Inside each joint drive of a prosthetic hand, two equal gears must turn the motion of a 2 mm shaft through 90° at 1:1, with up to 0.15 N m at some 330 rpm, in grease. From the point where the axes cross, each gear seats with its back at 5 mm, a fixed thrust roller stands at 1.7 mm, and the gears run in bores of 7 and 7.5 mm; each shaft has a flat 0.8 mm from its centre. The same gear should serve on both shafts, which makes 2,400 a year.

At 1:1 both gears can be identical, so one mould serves all 2,400. Metal injection moulding gives the teeth and the D-shaped bore in one shot: the cavity forms the teeth, a core the bore, and the sprue meets the plain back, where its stub is ground flush, because the gear seats on that face. The steel is stainless 420, which can be hardened.

The 7 mm bore allows an outside of 6.7 mm. That gives 12 teeth of module 0.5 on a 6 mm pitch circle. The front stops at 1.9 mm from the crossing, 0.2 mm clear of the roller. The teeth bear along about 2 mm, at a mean radius of 2.6 mm, so 0.15 N m presses on them with 58 N. At the tip of one tooth, 0.9 mm above a root 0.64 mm thick, that bends it with about 380 MPa, which hardened 420 bears and soft 420 doesn't.

A hardened tooth cracks first at a sharp root. The roots therefore have a radius of 0.1 mm at the pitch circle, shrinking with the teeth toward the front. It rises 0.09 mm up the flank; the mating tips stay 0.125 mm off the root there, and so clear it.

Behind the teeth the body runs on to the back, which gives a bore 3.1 mm long. The bore is 0.04 mm larger than the shaft and leaves room for retaining compound, while the flat carries the torque.

The model, in FreeCAD:

```python
"""Mitre gear. Apex at the origin, back toward +z, a gap on +x."""

import math
import FreeCAD as App
import Part
from FreeCAD import Vector

BEVEL_MODULE, BEVEL_TEETH, BEVEL_PRESSURE, BEVEL_OD, BEVEL_BACK, BEVEL_FRONT = 0.5, 12, 20, 6.7, 5, 1.9
SHAFT_D = 2
SHAFT_FLAT = 0.8
BEVEL_ROOT_R = 0.1  # of the teeth's roots at the pitch circle; it shrinks with the teeth toward the front
SIDES = (-1, 1)


def polar(r, degrees):
    return Vector(r * math.cos(math.radians(degrees)), r * math.sin(math.radians(degrees)), 0)


def rounded(before, corner, after, radius):
    """Start, middle and end of the arc that rounds a corner."""
    a, b = (before - corner).normalize(), (after - corner).normalize()
    half = a.getAngle(b) / 2
    reach = radius / math.tan(half)
    return corner + a * reach, corner + (a + b).normalize() * (radius * (1 / math.sin(half) - 1)), corner + b * reach


def tooth_gap(module, teeth, pressure, backlash, top):
    """Half the gap between two involute teeth from the root to the radius top, as (radius, degrees from the gap's middle)."""
    pitch, alpha = module * teeth / 2, math.radians(pressure)
    base, root = pitch * math.cos(alpha), pitch - 1.25 * module
    half = math.pi * module / 4 + backlash / 2

    def angle(r):
        roll = math.acos(min(base / r, 1))
        return math.degrees(half / pitch - math.tan(alpha) + alpha + math.tan(roll) - roll)

    return [(r, angle(r)) for r in (root, max(base, root + module / 4), pitch, top)]


cone = BEVEL_MODULE * BEVEL_TEETH / math.sqrt(2)
tip = math.tan(math.pi / 4 + math.atan(BEVEL_MODULE / cone))
profile = Part.makePolygon([
    Vector(0, 0, BEVEL_FRONT),
    Vector(BEVEL_FRONT * tip, 0, BEVEL_FRONT),
    Vector(BEVEL_OD / 2, 0, BEVEL_OD / 2 / tip),
    Vector(BEVEL_OD / 2, 0, BEVEL_BACK),
    Vector(0, 0, BEVEL_BACK),
    Vector(0, 0, BEVEL_FRONT),
])
gear = Part.Face(profile).revolve(Vector(0, 0, 0), Vector(0, 0, 1), 360)

back_cone = App.Placement(Vector(0, 0, cone * math.sqrt(2)), App.Rotation(Vector(0, 1, 0), 45))
half_gap = tooth_gap(BEVEL_MODULE, BEVEL_TEETH * math.sqrt(2), BEVEL_PRESSURE, 0.05, cone + 1.2 * BEVEL_MODULE)
a, b = ([back_cone.multVec(polar(r, s * t)) for r, t in half_gap] for s in SIDES)
# a hardened tooth would crack at a sharp root
root_a = rounded(a[1], a[0], b[0], BEVEL_ROOT_R)
root_b = rounded(a[0], b[0], b[1], BEVEL_ROOT_R)
gap = Part.Wire([
    Part.Arc(a[3], a[2], a[1]).toShape(),
    Part.makeLine(a[1], root_a[0]),
    Part.Arc(*root_a).toShape(),
    Part.makeLine(root_a[2], root_b[0]),
    Part.Arc(*root_b).toShape(),
    Part.makeLine(root_b[2], b[1]),
    Part.Arc(b[1], b[2], b[3]).toShape(),
    Part.makeLine(b[3], a[3]),
])
cutter = Part.makeLoft([gap.scaled(f, Vector(0, 0, 0)) for f in (0.45, 1.45)], True, True)
for k in range(BEVEL_TEETH):
    gear = gear.cut(cutter.rotated(Vector(0, 0, 0), Vector(0, 0, 1), k * 360 / BEVEL_TEETH))

# D bore, with room for retaining compound
bore = Part.makeCylinder(SHAFT_D / 2 + 0.02, BEVEL_BACK)
flat = Part.makeBox(2 - (SHAFT_FLAT + 0.02), 4, BEVEL_BACK, Vector(SHAFT_FLAT + 0.02, -2, 0))
gear = gear.cut(bore.cut(flat))

result = gear
Part.show(result)
```
